First gear after the motor in a small indoor lamp. It takes the drive from a worm and hands it to a spur wheel. Heights are from the seat that it stands on.

- Turns on a fixed 2 mm steel pin, between the seat (4.5 mm across) and a stop 10.2 mm above it.
- Worm: single start, module 0.5, pitch diameter 5 mm, horizontal, its axis 7.15 mm from the pin and 6.3 mm up. It runs at 6000 rpm, and the gear should turn at about 333.
- Spur wheel: 28 teeth, module 0.5, 20°, profile shift −0.3, 11.5 mm from the pin, between 0.3 and 2.3 mm up.
- Torque at motor stall: about 10 N mm.
- No maintenance; 50,000 a year.

A single-start worm at 6000 rpm and a gear at 333 rpm call for 18 teeth. With a shift of +0.3 they also suit the spur wheel at 11.5 mm.

One set of straight teeth, 7.9 mm long, serves both neighbours. Helical teeth would match the worm's lead better, but would not run with the spur wheel and would have to be unscrewed from the mould. The price is a small contact patch at the worm.

Acetal runs dry on steel. The moulded bore is 2.12 mm. At stall a tooth carries 10/4.5 = 2.2 N, or about 2.2/(2 × 0.5 × 0.3) = 7 MPa over the spur wheel's 2 mm face.

A 4.4 mm hub runs through to both ends, 9.9 mm in all, which leaves 0.3 mm of end play. It stands 0.2 mm below the teeth, so only the hub rubs on the seat. The gate sits in a 0.5 mm well beside it.

The part in FreeCAD (millimetres):

```python
"""Gear 18T."""

import math
import FreeCAD as App
import Part
from FreeCAD import Vector

PIN_PLAY = 0.12
WELL_D = 1.5
WELL_DEPTH = 0.5


def polar(radius, angle, z):
    return Vector(radius * math.cos(math.radians(angle)), radius * math.sin(math.radians(angle)), z)


MODULE, PRESSURE_ANGLE, THINNING, SHIFT = 0.5, 20, 0.06, 0.3
Z_WORM_GEAR = 18
PIN_D = 2
HUB_D = 4.4
FACE = 2
TIER = 2.5
THRUST = 0.2
TIERS = [3.6 + TIER * k for k in range(4)]  # undersides of the lamp's four layers of wheels, from the table, which is 3.3 below the gear's seat
GEARS_TOP = TIERS[3] + FACE + THRUST
GEAR_GATE = (3.15, 0)


def lean(height, draft):
    return abs(height) * math.tan(math.radians(draft))


def lead_in(d, z, size=0.3):
    """Chamfers the mouth of a hole that opens downward at z."""
    return Part.makeCone(d / 2 + size, d / 2, size, Vector(0, 0, z))


def gate_well(place, z, d=WELL_D, depth=WELL_DEPTH):
    """A dimple in a face at z that looks down."""
    return Part.makeCone(d / 2, d / 2 - lean(depth, 15), depth, Vector(*place, z))


def teeth(count, z, shift=0.0):
    """Involute outline at height z."""
    pitch, angle = MODULE * count / 2, math.radians(PRESSURE_ANGLE)
    base = pitch * math.cos(angle)
    tip = pitch + MODULE * (shift + 1)
    root = pitch + MODULE * (shift - 1.25)
    thick = MODULE * (math.pi / 2 + 2 * shift * math.tan(angle)) - THINNING
    middle = (base + tip) / 2

    def point(radius, tooth, side):
        roll = math.acos(min(base / radius, 1))
        half = thick / 2 / pitch + math.tan(angle) - angle - math.tan(roll) + roll
        return polar(radius, 360 * tooth / count + side * math.degrees(half), z)

    edges = []
    for k in range(count):
        rising = [point(r, k, -1) for r in (base, middle, tip)]
        falling = [point(r, k, 1) for r in (tip, middle, base)]
        foot, heel, following = point(root, k, -1), point(root, k, 1), point(root, (k + 1) % count, -1)
        edges += [
            Part.LineSegment(foot, rising[0]).toShape(),
            Part.Arc(*rising).toShape(),
            Part.LineSegment(rising[2], falling[0]).toShape(),
            Part.Arc(*falling).toShape(),
            Part.LineSegment(falling[2], heel).toShape(),
            Part.LineSegment(heel, following).toShape(),
        ]
    return Part.Face(Part.Wire(edges))


height = GEARS_TOP - TIERS[0] + THRUST
gear = teeth(Z_WORM_GEAR, THRUST, SHIFT).extrude(Vector(0, 0, 7.9))
gear = gear.fuse(Part.makeCylinder(HUB_D / 2, height)).removeSplitter()

# The running bore of a gear on a 2 mm round shaft.
gear = gear.cut(Part.makeCylinder((PIN_D + PIN_PLAY) / 2, height))
gear = gear.cut(lead_in(PIN_D + PIN_PLAY, 0))
gear = gear.cut(gate_well(GEAR_GATE, THRUST))

result = gear
Part.show(result)
```
